- Closes the service end of a welded vehicle hull. Electronics behind it are reached through a removable hatch.
- Datum: hull centreline and ground, seen from outside, mm.
- Hull 490 wide, top at 540; floor meets this end at 252; side walls have 28 wide top rims. The lid seal needs a level seat 28 deep between them, and one M5 lid screw at x 0, 16 in from the outer face.
- Hatch: 304 x 128, centred at height 400, M4 screws at x 0 and ±142, height ±55 from its centre. Its seal is 17 wide.
- Two camera pods, 66 x 110, centred at (±187, 388); screws from inside at x ±167, heights 344 and 432. Cameras are changed from inside.
- Third camera: 97 x 18 body at (0, 310), M4 screws at x ±65.
- Stop button, 22 mm, at (200, 469).
- Bumper: M5 at x 0 and ±200, height 267; 8.4 mm rubber lead sleeve at x 150, which plugs its hole.
- Splashes and dust; 100 a year.

Openings crowd this face, so the job is to keep sealing land round each one. I take 2 mm S235, laser cut with all openings in one pass, bent once along the top, then welded and powder coated with the hull.

The hatchway is 266 x 90 mm, which leaves a 19 mm lap all round for the hatch's 17 mm seal. Behind each pod a 36 x 98 mm window lets its camera out to the inside. It is set 8 mm outboard of the pod's middle, clear of the two pod screws. The lower camera has a 102 x 26 mm window.

The top flange is 433 mm wide and 28 mm deep and fills the gap between the side walls' rims. Relief slots at its ends leave upright corners that close those rims. The slots are 2.5 mm wide and reach 6 mm below the flange; left open, they would let water run past the lid seal into the hull. So I have them and the 0.5 mm joints beside the flange welded shut, and dressed level on top, before the hull is coated. Hatch, camera, bumper and lid screws go into closed, pressed-in nuts, so water cannot follow the threads.

CAD program (CadQuery, mm):

```python
"""Panel end plate."""

import math

import cadquery as cq

HULL_Y = 245
HULL_TOP = 540
SHEET_T = 2
RIM_W = 28  # flange round the hull's top
END_Z = 250  # lower edge of the plate
LID_SCREW_IN = 16  # from the hull's outer faces
STOP_AT, LEAD_HOLE = (200, 469), 8
BUMPER_Z = 267
BUMPER_SCREWS = (-200, 0, 200)
BUMPER_LEAD = 150
HATCH_W, HATCH_H, HATCH_Z, HATCH_LAP = 304, 128, 400, 19
HATCH_SCREWS = [(x, y) for x in (-142, 0, 142) for y in (-55, 55)]
POD_Y = 187
POD_Z = 388
POD_H = 110
POD_SCREWS = [(-20, -44), (-20, 44)]
BEZEL_Z = 310
BEZEL_SCREW = 65
CAMERA_W = 18
CAMERA_HOLES = 86
BUTTON_HOLE = 22.3
CLEAR = {3: 3.4, 4: 4.5, 5: 5.5, 6: 6.6, 8: 9, 10: 11}
CLINCH_HOLE = {4: 5.4, 5: 6.4, 6: 8.7}


def rounded(width, height, r):
    """A rectangle with rounded corners."""
    return cq.Sketch().rect(width, height).vertices().fillet(r)


def flange(y, width, t, leg):
    """A flange bent down from the blank's upper edge at an inside radius of one thickness. y: where the bend starts;
    leg: its straight length."""
    s = math.sqrt(0.5)
    return (
        cq.Workplane("YZ")
        .moveTo(y, 0)
        .threePointArc((y + 2 * t * s, -2 * t + 2 * t * s), (y + 2 * t, -2 * t))
        .lineTo(y + 2 * t, -2 * t - leg)
        .lineTo(y + t, -2 * t - leg)
        .lineTo(y + t, -2 * t)
        .threePointArc((y + t * s, -2 * t + t * s), (y, -t))
        .close()
        .extrude(width / 2, both=True)
    )


def end_plate_blank():
    """The outline with its bend reliefs, and the holes for stop button, lower camera and bumper."""
    rim = HULL_Y - RIM_W - 0.5
    relief_x = rim + (SHEET_T + 0.5) / 2
    blank = (
        cq.Workplane("XY")
        .moveTo(0, (END_Z + HULL_TOP) / 2)
        .rect(2 * HULL_Y, HULL_TOP - END_Z)
        .extrude(-SHEET_T)
        .edges("|Z")
        .fillet(2)
        .moveTo(0, HULL_TOP)
        .rect(2 * rim, 4 * SHEET_T)
        .cutBlind(-SHEET_T)
        .pushPoints([(-relief_x, HULL_TOP), (relief_x, HULL_TOP)])
        .slot2D(8 * SHEET_T, SHEET_T + 0.5, 90)  # welded shut in the hull; the beads aren't drawn
        .cutBlind(-SHEET_T)
        .pushPoints([STOP_AT])
        .circle(BUTTON_HOLE / 2)
        .cutBlind(-SHEET_T)
        .pushPoints([(0, BEZEL_Z)])
        .placeSketch(rounded(CAMERA_HOLES + 16, CAMERA_W + 8, 3))
        .cutBlind(-SHEET_T)
        .pushPoints([(-BEZEL_SCREW, BEZEL_Z), (BEZEL_SCREW, BEZEL_Z)])
        .circle(CLINCH_HOLE[4] / 2)
        .cutBlind(-SHEET_T)
        .pushPoints([(x, BUMPER_Z) for x in BUMPER_SCREWS])
        .circle(CLINCH_HOLE[5] / 2)
        .cutBlind(-SHEET_T)
        .pushPoints([(BUMPER_LEAD, BUMPER_Z)])
        .circle(LEAD_HOLE / 2)
        .cutBlind(-SHEET_T)
    )
    return blank, rim


blank, rim = end_plate_blank()
plate = (
    blank
    .pushPoints([(0, HATCH_Z)])
    .placeSketch(rounded(HATCH_W - 2 * HATCH_LAP, HATCH_H - 2 * HATCH_LAP, 8))
    .cutBlind(-SHEET_T)
    .pushPoints([(x, HATCH_Z + y) for x, y in HATCH_SCREWS])
    .circle(CLINCH_HOLE[4] / 2)
    .cutBlind(-SHEET_T)
    .pushPoints([(side * (POD_Y + 8), POD_Z) for side in (-1, 1)])
    .placeSketch(rounded(36, POD_H - 12, 3))
    .cutBlind(-SHEET_T)
    .pushPoints([(side * (POD_Y + x), POD_Z + y) for side in (-1, 1) for x, y in POD_SCREWS])
    .circle(CLEAR[4] / 2)
    .cutBlind(-SHEET_T)
)
plate = plate.union(flange(HULL_TOP - 2 * SHEET_T, 2 * rim, SHEET_T, RIM_W - 2 * SHEET_T))
lid_hole = (
    cq.Workplane("XZ", origin=(0, HULL_TOP, 0))
    .moveTo(0, -LID_SCREW_IN)
    .circle(CLINCH_HOLE[5] / 2)
    .extrude(SHEET_T)
)

result = plate.cut(lid_hole)
```
